A soft actuator pushes and pulls against the inner end of its frame with up to 1 N at 400 Hz. This part is its seat; we need 80 a year.

Take the actuator's axis as datum. The seat stands between two side plates, 0.16 mm thick and 2.68 mm apart inside. Each has three openings 1.2 mm high, at heights 0 and ±2.4 mm, and 0.16 mm deep along the axis. Cross members close the frame 3.6 mm above and below the axis.

On the outer face sits the actuator's round cap, 6.1 mm across, which also bears on the side plates' edges, so the faces must come flush. A key on the cap, 0.25 mm thick and 2.0 mm high with its length upright, projects 0.16 mm as two prongs, 1.2 mm apart; the air of the actuator's bore passes between them. The key must centre the actuator and stop it turning. Two tongues of the robot's centre structure are glued to the inner face, at ±2.43 mm.

The cap has to lie on the seat and the side plates' edges at once. The openings are 0.16 mm deep, so a plate of 0.16 mm carbon laminate comes flush with no machining, and a laser cuts the whole outline.

The body is 2.68 mm wide and 7.1 mm high, which leaves 0.05 mm to the cross member at each end. Three tabs on each side, 1 mm high, go into the openings with 0.1 mm of glue room above and below.

A slot on the axis, 0.30 × 2.1 mm, takes the key with 0.05 mm of play in all across its thickness and 0.05 mm at each end. The key's 0.16 mm projection then ends flush with the inner face. Between the prongs the slot stays open for the bore's air.

Otherwise the plate stays solid, to give the cap and the two tongues their glue area. With 1 N spread across the 2.68 mm span, the section through the slot bears (1 × 2.68 / 8) / (5.0 × 0.16² / 6) = 16 MPa.

The part in FreeCAD (millimetres):

```python
"""Base plate, the actuator's seat, drawn flat: y is the height from the actuator's axis, and z runs along it from the inner face to the outer."""

import FreeCAD as App
import Part
from FreeCAD import Vector

SHEET = 0.16
LINK = 0.25  # the key's thickness
FIT = 0.05  # the key's play in its slot: in all across its thickness, and at each end
PLAY = 0.1  # between the two cross members, half of it at each end
KEY_PRONGS = 2
FRAME_WIDTH = 3
TAB = 1
BEAM_Z = 3.6
BASE_TABS_Z = (-2.4, 0, 2.4)
INSIDE = FRAME_WIDTH - 2 * SHEET


def key_slot():
    """Takes the key's two prongs, and between them the air of the actuator's bore."""
    width = LINK + FIT
    length = KEY_PRONGS + 2 * FIT
    return Part.makeBox(width, length, SHEET, Vector(-width / 2, -length / 2, 0))


height = 2 * BEAM_Z - PLAY
plate = Part.makeBox(INSIDE, height, SHEET, Vector(-INSIDE / 2, -height / 2, 0))
tabs = [
    Part.makeBox(FRAME_WIDTH, TAB, SHEET, Vector(-FRAME_WIDTH / 2, z - TAB / 2, 0))
    for z in BASE_TABS_Z
]
plate = plate.multiFuse(tabs).removeSplitter()
plate = plate.cut(key_slot())

result = plate
Part.show(result)
```
